To find a broken drill in time, an air cylinder with a 20 mm stroke lowers a pin into each drilled brass blank; the pin must enter the 2.9 mm through hole by at least 6 mm without coming out below, and an undrilled blank stops it with 94 N. It hangs from a 6 mm thick plate with an M4 thread through it, and measured down its axis from the raised plate's underside, two cover strips with a 4.2 mm slot between them have their tops at 32 mm, and the blank reaches from 35.3 to 43.3 mm. Fitters change it from below in a cramped space among oily chips, and 12 a year are needed.

A tip 22 mm below the plate is at 42 mm when lowered. That is 6.7 mm inside the blank and 1.3 mm short of its underside. Raised, it clears the covers by 10 mm.

The tip is 2.5 mm across, which leaves 0.2 mm a side in the hole, and a 0.4 mm chamfer helps it in. A blind blank loads the 1.7 mm end face to 94 / 2.27 = 41 MPa, so strength is no concern.

Only the last 13 mm are thin. Above them a 6 mm collar, 9 mm long with a conical end, makes the pin stiffer and gives it a shoulder against the plate. Lowered, the collar ends 3 mm above the covers, which it could not pass. The M4 stud is 5.5 mm long, so it stays within the plate, and an undercut lets the shoulder seat.

A 2 mm cross hole takes a tommy bar, as there is little room for a spanner. The probe is turned from 42CrMo4 as sold, then nickel plated against rust.

CAD program (FreeCAD, mm):

```python
"""Probe."""

import FreeCAD as App
import Part
from FreeCAD import Vector

RIGHT = Vector(1, 0, 0)
LEAD_IN = 0.4
PROBE_D, PROBE_TIP_L, PROBE_COLLAR_D, PROBE_COLLAR_L, PROBE_THREAD, PROBE_THREAD_L, PROBE_RELIEF = 2.5, 13, 6, 9, 4, 5.5, 1.5
PROBE_TOMMY_D, PROBE_TOMMY_Z = 2, -3.5  # it is tightened with a pin


def half_section(points):
    """The face of a turned piece, from (radius, z) corners."""
    corners = [Vector(r, 0, z) for r, z in points]
    return Part.Face(Part.makePolygon(corners + corners[:1]))


def probe_profile():
    r, collar, stud, tip = PROBE_D / 2, PROBE_COLLAR_D / 2, PROBE_THREAD / 2, -PROBE_COLLAR_L - PROBE_TIP_L
    return [
        (r - LEAD_IN, tip),
        (r, tip + LEAD_IN),
        (r, -PROBE_COLLAR_L),
        (collar, -PROBE_COLLAR_L + collar - r),
        (collar, 0),
        (stud - 0.5, 0),
        (stud - 0.5, PROBE_RELIEF),
        (stud, PROBE_RELIEF),
        (stud, PROBE_THREAD_L - 0.5),
        (stud - 0.5, PROBE_THREAD_L),
    ]


profile = probe_profile()
section = half_section([(0, profile[0][1]), *profile, (0, PROBE_THREAD_L)])
p = section.revolve(Vector(0, 0, 0), Vector(0, 0, 1), 360)
tommy_hole = Part.makeCylinder(PROBE_TOMMY_D / 2, 2 * PROBE_COLLAR_D, Vector(-PROBE_COLLAR_D, 0, PROBE_TOMMY_Z), RIGHT)

result = p.cut(tommy_hole)
Part.show(result)
```
